**Front wall of an equipment box on a vehicle's deck**
- Datum: the vehicle's centre line and the ground. The deck is at 317 mm.
- The wall closes a folded 2 mm steel shell that is 352 mm wide inside, with its roof's inner face at 599.
- An 80 mm water pipe runs through the box, its axis on the centre line at 366. The box is lowered over the pipe when that is already in place.
- A shelf at 425 divides the box. Above it the electronics need IP65; below it water may come and go.
- Three lines pass below the shelf: a 7 mm cable at (85, 338) and 6 mm hoses at (150, 362) and (-150, 362). Their grommets need 12 mm holes.
- A 7 kg camera stands on the roof; jolts reach 3 g.
- 60 a year.

The box comes down over a fixed pipe, so a round hole won't do. The wall needs a notch that is open at the bottom.

- **Notch:** 86 wide, with a rounded top at 409. That leaves 3 round the pipe and 16 of closed wall below the shelf, so the dry room above stays whole.
- **Outline:** 352 × 282, to fit inside the shell and be welded to it and to the shelf. The upper corners are rounded to 2 for the shell's folds.
- **Thickness:** 3 mm. Strength doesn't decide it. The camera's jolt is 7 × 9.81 × 3 = 206 N, shared by the front and back walls, and each leg beside the notch is 133 wide. The plate braces the thinner shell against leaning.
- **Ports:** three 12 mm holes, all in the wet part.

It is laser-cut from S235 in one pass, with no folds.

CAD program (OpenSCAD, mm):

```openscad
// Box front.

$fn = 192;

DECK_T = 3;
GASKET_T = 2;
RIM_Z = 312;
DECK_Z = RIM_Z + GASKET_T + DECK_T;
GROMMET = 12;
SKIN = 2;
PIPE_Z = 366;
PIPE_D = 80;
BOX_HALF = 178;
BOX_TOP = 601;
WALL_T = 3;
BOX_PORTS = [[85, 338], [150, 362], [-150, 362]];
eps = 0.01;

module drill(d, depth, places) {
    for (p = places)
        translate([p[0], p[1], -eps])
            cylinder(d = d, h = depth + 2 * eps);
}

module box_wall() {
    inner = BOX_HALF - SKIN;
    under = BOX_TOP - SKIN;
    notch = PIPE_D / 2 + 3;
    notch_r = notch - 1;

    difference() {
        hull() {
            translate([-inner, DECK_Z])
                square([2 * inner, under - SKIN - DECK_Z]);
            for (side = [-1, 1])
                translate([side * (inner - SKIN), under - SKIN])
                    circle(r = SKIN);
        }
        // Pipe notch, open at the deck
        hull() {
            translate([-notch, DECK_Z - 1])
                square([2 * notch, 1]);
            for (side = [-1, 1])
                translate([side * (notch - notch_r), PIPE_Z + notch - notch_r])
                    circle(r = notch_r);
        }
    }
}

difference() {
    linear_extrude(WALL_T)
        box_wall();
    drill(GROMMET, WALL_T, BOX_PORTS);
}
```
